This plate is the foot of a small vertical lift. It carries the motor and fixes the spacing of the four posts that the lift slides on.

Coordinates are from the motor's axis. The posts stand at x ±108, y ±45, on spigots of 8.97 mm diameter and 5 mm length. Legs of 16 mm diameter clamp the plate from below at the same points, by M6 studs. The motor hangs underneath: 42.3 mm square, a 22 mm pilot 2 mm high, and M3 threads on a 31 mm square. An M8 sensor passes through at x -70, y 25 and is held by a nut on each side.

The motor can push down with 200 N. The posts must stay parallel within the lift's 0.15 mm of sliding play. Dry, indoors, up to about 50 °C; 1,500 a year.

Post spacing is what matters here, so the four spigot holes are reamed to 9 mm, a play of 0.03 mm; a laser-cut edge would not hold that. The rest is a flat 6 mm plate of aluminium 6061-T6 with a lasered outline of 246 x 132 mm.

Six millimetres is thicker than the 5 mm spigots, so these end inside the plate and the legs can clamp it. The outline leaves 15 mm from the post axes to the nearest edge, which supports the whole 16 mm face of each leg.

Across the 216 mm between posts, 200 N at the centre gives 10,800 Nmm. With the pilot hole taken out, the section there is 109.6 x 6 mm, so the stress is 16 MPa. Taken as freely supported at the posts, the plate sags about 0.26 mm; the clamped posts and legs lessen that.

The pilot hole is 22.4 mm and the motor's screw holes are 3.4 mm, so the motor can shift by 0.2 mm each way to line up with the lift. The sensor has an 8.4 mm hole.

The part in FreeCAD (millimetres):

```python
"""Motor plate."""

import FreeCAD as App
import Part
from FreeCAD import Vector


def grid(xs, ys):
    return [(x, y) for x in xs for y in ys]


def pm(half, middle=0):
    return middle - half, middle + half


PLATE_T = 6
POSTS = grid(pm(108), pm(45))
LIFT_PLATE = (246, 132)
SPIGOT_D = 9
NEMA17 = (42.3, 40, 31, 3)
PILOT_D = 22
LIFT_SENSOR = (-70, 25)
CLEAR = {2.5: 2.9, 3: 3.4, 4: 4.5, 5: 5.5, 6: 6.6}


def circles(d, places):
    return [Part.makeCylinder(d / 2, PLATE_T + 2, Vector(x, y, -1)) for x, y in places]


def square(pitch, x=0, y=0):
    return grid(pm(pitch / 2, x), pm(pitch / 2, y))


length, width = LIFT_PLATE
plate = Part.makeBox(length, width, PLATE_T, Vector(-length / 2, -width / 2, 0))
plate = plate.makeFillet(8, [e for e in plate.Edges if e.BoundBox.ZLength > PLATE_T / 2])

holes = circles(SPIGOT_D, POSTS)
holes += circles(PILOT_D + 0.4, [(0, 0)])
holes += circles(CLEAR[3], square(NEMA17[2]))
holes += circles(8.4, [LIFT_SENSOR])

result = plate.cut(Part.makeCompound(holes))
Part.show(result)
```
